When the current goes, a spring clamps this part between an armature and a fixed friction face, and so holds the shaft of a crane motor. Distances are from the friction face, positive toward the armature.
- Linings: one bonded on each side, 48 to 72 mm across and 2.5 mm thick.
- Clamped, with new linings, the armature's face is at 8.6 mm. It has a recess in the middle, only 16 mm across.
- Shaft: a 10.9 mm square from -4 to 6.1 mm, with its corners turned to 14 mm. The part must slide on it by 0.4 mm at each release and follow about 0.8 mm of wear.
- The fixed face has a 29 mm hole round the shaft. A circlip on the shaft reaches to -6 mm.
- Torque: up to 1.6 N m, both ways; 1,400 rpm when released.
- It runs dry, among lining dust.
- We build 3,000 motors a year with one in each.

The disc must turn with the shaft yet slide on it, so it has an 11 mm square hole with 0.1 mm of play. The plate is 72 mm across, to back the linings fully, and 3.6 mm thick, which is what two linings leave of the 8.6 mm.

A bore only 3.6 mm long would tilt and wear quickly on the square. A hub makes it 8 mm. The torque acts near the corners, about 4 mm out: 1,600 N mm / (4 flats x 4 mm) is 100 N on each, or 12.5 N per mm of length, against 28 without the hub.

The hub points to the motor, because the armature's recess is too small for it. At 22 mm across it clears the 29 mm hole and keeps 3.2 mm of steel outside the square's corners.

It is turned from 42CrMo4 bar bought at about 30 HRC, then broached. That is hard enough for the sliding flats, and with no heat treatment afterwards the square keeps its size.

CAD program (CadQuery, mm):

```python
"""Brake disc. z = 0 is the plate's face on the motor's side, 2.5 mm from the friction face with new linings; z points to the armature."""

import cadquery as cq

SQUARE = 11
LINING_D = 72
DISC_T = 3.6
DISC_HUB_D = 22
DISC_HUB_L = 8


def turned(*corners):
    """A solid of revolution about z through corners (diameter, z)."""
    return (
        cq.Workplane("XZ")
        .polyline([(d / 2, z) for d, z in corners])
        .close()
        .revolve(360, (0, 0), (0, 1))
    )


def disc_profile():
    """The hub points to the motor."""
    end = DISC_T - DISC_HUB_L
    return [(DISC_HUB_D - 1, end), (DISC_HUB_D, end + 0.5), (DISC_HUB_D, -1), (DISC_HUB_D + 2, 0), (LINING_D, 0)]


plate = turned((0, DISC_T - DISC_HUB_L), *disc_profile(), (LINING_D, DISC_T), (0, DISC_T))

result = plate.cut(cq.Workplane("XY").box(SQUARE, SQUARE, 2 * DISC_HUB_L))
```
